In a lifting robot, each of three screw-driven tubes pushes up a flat aluminium frame, and this plate joins tube to frame. Take the tube's axis as datum. The tube is 64 mm across and ends in a spigot of 37.4 mm, 4 mm high, with four M6 threads on a 51 mm circle at 45 degrees; it must be able to shift 0.3 mm any way before it is tightened. The frame lies on top, 10 mm above the tube's shoulder, and is held by two M8 screws from above, 42 mm out and 11 mm either side of the centre line. A bearing over the frame covers everything up to 32 mm out, and the frame's edge is 62 mm out. The frame has a 30 mm hole over the axis and 12 mm holes over the M6 positions. Up to 5 kN presses down. Yearly need: 900.

The frame must come off with the bearing in place, so the plate needs an ear that carries the M8 threads out from under it. The ear is 46 mm wide and reaches 56 mm, which leaves 14 mm beyond the screws and stays inside the frame's edge. Fillets of 14 mm run it into the 64 mm round.

The load goes straight down through the round part: 5,000 N on a 64 by 38 mm ring, less the frame's four 12 mm holes, is 3.1 MPa. The gap under the frame sets the thickness. Its 10 mm make the M8 threads 1.25 diameters deep, and in S355 they stand repeated tightening.

The centre hole is 38 mm and the four M6 holes are 6.6 mm. Both give the tube its 0.3 mm of float. The M6 heads stand up into the frame's 12 mm holes, so they need no counterbores here.

The outline is laser-cut, the holes are drilled and tapped in a jig, and the plate is zinc plated.

The model, in CadQuery:

```python
"""Carrier plate."""

import math
import cadquery as cq

CLEAR = {3: 3.4, 4: 4.5, 5: 5.5, 6: 6.6, 8: 9}  # ISO 273, medium


def polar(radius, angle, about=(0, 0)):
    return about[0] + radius * math.cos(math.radians(angle)), about[1] + radius * math.sin(math.radians(angle))


def circle_of(count, across, start=0, about=(0, 0)):
    return [polar(across / 2, start + 360 * k / count, about) for k in range(count)]


def both(x, y):
    return [(x, y), (x, -y)]


CARRIER_D = 64
CARRIER_SEAT = 38
CARRIER_SCREWS = circle_of(4, 51, 45)
CARRIER_PLATE_T = 10
CARRIER_EAR = (56, 46, 14)
CARRIER_EAR_SCREWS = both(42, 11)


def carrier_plate_blank():
    length, width, radius = CARRIER_EAR
    ear = (
        cq.Workplane("XY")
        .box(length, width, CARRIER_PLATE_T, centered=(False, True, False))
        .edges("|Z and >X")
        .fillet(radius)
    )
    return (
        cq.Workplane("XY")
        .circle(CARRIER_D / 2)
        .extrude(CARRIER_PLATE_T)
        .union(ear)
        .edges("|Z")
        .filter(lambda e: abs(math.hypot(e.Center().x, e.Center().y) - CARRIER_D / 2) < 0.01)
        .fillet(radius)
    )


result = (
    carrier_plate_blank()
    .faces(">Z")
    .workplane(origin=(0, 0, 0))
    .hole(CARRIER_SEAT)
    .pushPoints(CARRIER_SCREWS)
    .hole(CLEAR[6])
    .pushPoints(CARRIER_EAR_SCREWS)
    .hole(8)
)
```
